One pole of a circuit breaker sends its 1600 A, and 20 kA for 0.3 s, through this part to a busbar, which also takes away the contacts' heat; 6,000 are needed a year. From its lower end, the 100 mm wide busbar takes two M12 bolts 22 mm up and 60 mm apart, and a current sensor with a window of 100.6 × 16.6 mm, already in place when this part is pushed in from below, surrounds it from 87.5 to 121.5 mm. Two M8 × 25 bolts, 60 mm apart at 132 mm, come from the front through a 2 mm washer and a 7 mm shelf of the base to hold it, and the pad of the moving contacts lies on its front face from 143 to 176 mm, with M8 threads 50 mm apart at 166 mm for bolts from behind.

This is a conductor that must pass through a closed window, so I keep it a plain bar: 100 × 16 mm copper, sawn to 180 mm. Stock section needs no tool, and a bend or flange above the sensor would stop it entering.

The full section carries 1600/1600 = 1 A/mm². Across the two busbar holes, (100 − 28) × 16 = 1,152 mm² remain, or 1.4 A/mm². Over the 140 mm or so between the joints it loses about 0.022 × 0.14 × 1600 ≈ 5 W when hot, and it conducts 0.39 × 1600/140 ≈ 4.5 W for each kelvin between them.

- **Busbar holes:** 14 mm, which gives the M12 bolts 2 mm to line up with the busbar.
- **Base holes:** tapped M8 through the bar. The bolts have 25 − 2 − 7 = 16 mm left, which fills the thread.
- **Pad holes:** 9 mm clearance, since the thread is in the pad and the bolt must draw the two faces together.

The bar is silvered, because bare copper oxidises in a warm joint.

The model, in CadQuery:

```python
"""Lower terminal."""

import cadquery as cq

HANDS = (-1, 1)
BAR_W = 100
BAR_T = 16
BUS_HOLE, BUS_PITCH, BUS_END = 14, 60, 22
LOWER_TO = 180
LOWER_BOLTS = [(-30, 132), (30, 132)]
PAD_BOLTS = [(-25, 166), (25, 166)]
z0 = 0
z1 = LOWER_TO
bus_z = BUS_END
tapped = LOWER_BOLTS
clear = PAD_BOLTS

result = (
    cq.Workplane("XY", origin=(0, z0, 0))
    .box(BAR_W, z1 - z0, BAR_T, centered=(True, False, False))
    .faces(">Z")
    .workplane(origin=(0, 0, 0))
    .pushPoints([(s * BUS_PITCH / 2, bus_z) for s in HANDS])
    .cskHole(BUS_HOLE, BUS_HOLE + 1, 90)
    .pushPoints(tapped)
    .hole(8)  # M8
    .pushPoints(clear)
    .hole(9)
)
```
